When a robot's carriage overruns, a hydraulic absorber behind the beam has to catch it. This part hangs from the carriage's deck and meets the absorber at either end.

Needs, with the carriage's middle and the deck's underside as datum:
1. The absorbers' axis lies 128 mm below the deck. Their buttons are 48 mm across and stand 2,378 mm to either side of the beam's middle, with a stroke of 100 mm.
2. Contact comes after the end switches trip, at 2,300 mm of carriage travel from the middle. The stroke must not run out before the buffers stop the carriage at 2,413 mm.
3. The absorber pushes back with 27 kN on average.
4. The deck is 30 mm steel and may be drilled. A fixed box passes 173 mm below it; beam and cable chain leave 86 mm of width.
5. 60 a year, indoors.

Length along the travel comes first. The stroke runs out too early if the part reaches more than 65 mm from the carriage's middle. At 120 mm overall it reaches 60, so contact comes at 2,318 mm, and 95 of the 100 mm are used when the buffers take over.

It hangs 155 mm down, past the lower edge of the button at 152 and 18 mm clear of the box. Bright S235 flat bar of 120 × 40 mm, sawn to that length, needs only its top end faced and tapped.

The force bends it at the deck with 27 × 128 = 3,460 Nm. Less the screw holes, the section there has about 84,000 mm³, so the stress is 41 MPa.

Three M16 threads, 42 mm apart and 34 mm deep, take the tipping. The outermost screw sees about 25 kN. The bar is 4 mm narrower than the button on each side, which doesn't matter for a central push.

CAD program (FreeCAD, mm):

```python
"""Striker. It hangs from the deck, behind the beam, and meets the absorbers."""

import math
import FreeCAD as App
import Part
from FreeCAD import Vector

DRILL_POINT = 118
PITCH = {3: 0.5, 4: 0.7, 5: 0.8, 6: 1, 8: 1.25, 10: 1.5, 12: 1.75, 16: 2, 20: 2.5}
STRIKER, STRIKER_SCREWS = (120, 40, 155), (-42, 0, 42)
DOWN = Vector(0, 0, -1)


def tan(degrees):
    return math.tan(math.radians(degrees))


def drill_tapped(piece, points, d, depth):
    """Cuts blind tapped holes down into the piece."""
    pitch = PITCH[d]
    drill_d = round(d - pitch + 0.01, 1)
    drill_depth = depth + 2 * pitch  # To the end of the drill's full diameter.
    tip = drill_d / 2 / tan(DRILL_POINT / 2)
    for p in points:
        piece = piece.cut(Part.makeCylinder(d / 2, depth, p, DOWN))
        piece = piece.cut(Part.makeCylinder(drill_d / 2, drill_depth, p, DOWN))
        piece = piece.cut(Part.makeCone(drill_d / 2, 0, tip, p + DOWN * drill_depth, DOWN))
    return piece


length, width, height = STRIKER
striker = Part.makeBox(length, width, height, Vector(-length / 2, -width / 2, -height))
striker = drill_tapped(striker, [Vector(x, 0, 0) for x in STRIKER_SCREWS], 16, 34)

result = striker
Part.show(result)
```
